A small toy's motor has to turn a gear wheel slowly and hold it still when the current stops. This part sits on the motor's shaft and does both.

Distances are along the shaft from the motor's front face:
- The shaft is 2.0 mm thick with a knurl and ends at 9 mm. The motor's nose takes up the first 1.6 mm.
- The wheel has 30 straight teeth of module 0.5, a 20° pressure angle and a width of 2.5 mm. Its axis crosses at right angles, 10.05 mm from the shaft's axis and 9.7 mm from the motor's face.
- One turn of the shaft moves the wheel by one tooth.
- The housing leaves 7 mm across, up to 14.5 mm from the face.
- Speed: 10,000 rpm, both ways, greased.
- Worst thrust: 19 N either way, when a child forces the wheels.
- Quantity: 200,000 a year.

One tooth a turn means a single-start worm. With a 5 mm pitch diameter its lead angle is atan(1.57/(π × 5)) = 5.7°, shallow enough for friction to hold the wheel. The distance fits too: 2.5 mm here and 7.5 mm on the wheel make 10 mm, with 0.05 mm to spare.

The worm is 10 mm long and 6 mm across. Set 3.4 mm from the motor, it reaches 13.4 mm and covers the wheel's mesh on both sides. Its ends taper over 0.6 mm.

The 1.96 mm bore grips about 5 mm of the shaft and has a lead-in on the motor's side. The mesh is centred 0.7 mm beyond the shaft's end, so the wall there counts: between bore and thread root it is 0.9 mm. Acetal slides well at this speed. The part is injection moulded in two plates that open across its axis, with a pin for the bore.

CAD program (build123d, mm):

```python
"""Worm. z = 0 is its end on the motor's side, 3.4 mm from the motor's front face; z points away from the motor."""

import math
from build123d import *

LEAD_IN = 0.3
TIGHT_D = 1.96
WORM_MODULE = 0.5
PRESSURE = 20
WORM_PITCH_D, WORM_LONG = 5, 10


def turned(profile, at=(0, 0, 0), axis=(0, 0, 1)):
    """A solid of revolution from points (radius, height)."""
    face = Face(Wire.make_polygon([(r, 0, z) for r, z in profile]))
    return Plane(at, z_dir=axis).location * Solid.revolve(face, 360, Axis.Z)


WORM_LEAD = math.pi * WORM_MODULE


def worm_blank():
    """Single start, right-handed; its groove crosses +x at z = 0."""
    r, slope = WORM_PITCH_D / 2, math.tan(math.radians(PRESSURE))
    gap = lambda radius: WORM_LEAD / 4 + (radius - r) * slope
    root, out = r - 1.25 * WORM_MODULE, r + WORM_MODULE + 0.1
    groove = Face(Wire.make_polygon([(root, 0, -gap(root)), (out, 0, -gap(out)), (out, 0, gap(out)), (root, 0, gap(root))]))
    turn = Solid.sweep(groove, Wire([Edge.make_helix(WORM_LEAD, WORM_LEAD, r)]), is_frenet=True)
    with BuildPart() as worm:
        add(Rot(0, 0, 45) * turned([(0, 0), (r, 0), (r + WORM_MODULE, 0.6), (r + WORM_MODULE, WORM_LONG - 0.6), (r, WORM_LONG), (0, WORM_LONG)]))
        for k in range(-1, math.ceil(WORM_LONG / WORM_LEAD) + 1):
            add(Pos(0, 0, k * WORM_LEAD) * turn, mode=Mode.SUBTRACT)
    return worm.part


def worm_bore():
    """With a lead-in on the motor's side."""
    r = TIGHT_D / 2
    return turned([(0, 0), (r + LEAD_IN, 0), (r, LEAD_IN), (r, WORM_LONG), (0, WORM_LONG)])


with BuildPart() as worm:
    add(worm_blank())
    add(worm_bore(), mode=Mode.SUBTRACT)

result = worm.part
```
